Please design a control fin for the bow of a hand-launched underwater vehicle. At 1.5 m/s, turned 25 degrees, it should push sideways with at least 9 N. It may ask no more than 0.3 N m of its shaft.

Radii are from the hull's axis. The hull is 90 mm in radius, and the fin turns close above it. The steel shaft has a 15 mm collar that ends at 91.5. From there it is 9.96 mm in diameter up to 114, then 7.96 up to 131. The thinner part has a flat 3 mm from its centre, facing one side of the fin, and an M3 thread across it at 123. Nothing may reach beyond 225.

It works in sea water and gets knocked at launch and recovery, so crews must be able to change it with one tool. We use 80 a year.

Area comes first. At 1.5 m/s the water gives 1,150 Pa. A root chord of 111 mm, a tip chord of 57 and a span of 109.5 make 0.0092 m², so at a force coefficient of 1 the push is 10.6 N. The tip ends at 201 mm.

The shaft sits one third back along the chord. If the force moves to half chord, it acts about 14 mm behind the shaft, which is 0.15 N m.

I sinter the fin in PA12, which is tough and needs no mould. The section is a symmetrical foil, 13 per cent thick, which leaves about 1.4 mm of wall at the thinnest place round the socket. The root starts at 91.5, so it clears the hull by 1.5 mm.

The stepped socket has 0.2 mm of play a side. One countersunk M3 screw draws the shaft's flat against a flat in the socket, which takes up that play and carries the torque.

The model, in CadQuery:

```python
"""Bow fin. z = 0 is its root, 91.5 from the hull's axis, and z runs outwards along the shaft; y runs aft."""

import math
import cadquery as cq

HULL_R = 90
SLIP = 0.2  # play a side where a printed piece slips on
CLEAR = {3: 3.4, 4: 4.5, 5: 5.5}
HEAD = 2.24  # ISO 10642 head over its thread
SINK = 0.2  # countersunk heads lie this far under the face
BOW_FIN = (111, 57, 37, 19, 201)
FIN_ROOT, FIN_THICK, FIN_EDGE = HULL_R + 1.5, 0.13, 0.8
FIN_SCREW_R = 123  # cross screw, near the shaft's end where it bends least
SHAFT_D = 8
ROOT_D = 10
FIN_PLAY = 0.02
STUB_R = SHAFT_D / 2 - FIN_PLAY
ROOT_R = ROOT_D / 2 - FIN_PLAY
ROOT_OUT = 114
FIN_SHAFT_OUT = 131
FIN_FLAT = 3


def countersunk(place, d, depth, sink=SINK):
    """Cutter for a countersunk screw driven along -x from place, open above its head."""
    hole_r, head_r = CLEAR[d] / 2, HEAD * d / 2 + sink
    return (
        cq.Workplane("XZ", origin=place)
        .polyline([(-depth, 0), (-depth, hole_r), (hole_r - head_r, hole_r), (0, head_r), (depth, head_r), (depth, 0)])
        .close()
        .revolve(360, (0, 0), (1, 0))
    )


def foil_half(u, chord):
    """Half the thickness of the fins' NACA section, at the fraction u of its chord."""
    return 5 * FIN_THICK * chord * (0.2969 * u**0.5 - 0.126 * u - 0.3516 * u**2 + 0.2843 * u**3 - 0.1036 * u**4) + FIN_EDGE / 2 * u


def foil(r, chord, ahead, aft):
    steps = [(1 - math.cos(math.pi * k / 10)) / 2 for k in range(11)]
    side = [(foil_half(u, chord), aft * (u * chord - ahead)) for u in steps]
    skin = [(-x, y) for x, y in side[:0:-1]] + side
    return cq.Workplane("XY", origin=(0, 0, r - FIN_ROOT)).spline(skin).close().val()


def fin_screw_place(sizes):
    root, tip, root_ahead, tip_ahead, tip_r = sizes
    share = (FIN_SCREW_R - FIN_ROOT) / (tip_r - FIN_ROOT)
    chord, ahead = root + share * (tip - root), root_ahead + share * (tip_ahead - root_ahead)
    return (round(foil_half(ahead / chord, chord), 1), 0, FIN_SCREW_R - FIN_ROOT)


sizes = BOW_FIN
aft = 1

root, tip, root_ahead, tip_ahead, tip_r = sizes
blade = cq.Workplane(
    obj=cq.Solid.makeLoft([foil(FIN_ROOT, root, root_ahead, aft), foil(tip_r, tip, tip_ahead, aft)], True)
)

# socket for the shaft
socket = cq.Workplane("XY").circle(ROOT_R + SLIP).extrude(ROOT_OUT - FIN_ROOT + 0.5)

# the cross screw draws the shaft's flat against this one
bore_r, flat = STUB_R + SLIP, FIN_FLAT + 0.05
flat_half = math.sqrt(bore_r**2 - flat**2)
bore = (
    cq.Workplane("XY")
    .moveTo(flat, flat_half)
    .threePointArc((-bore_r, 0), (flat, -flat_half))
    .close()
    .extrude(FIN_SHAFT_OUT - FIN_ROOT + 1)
)

result = blade.cut(socket).cut(bore).cut(countersunk(fin_screw_place(sizes), 3, 5))
```
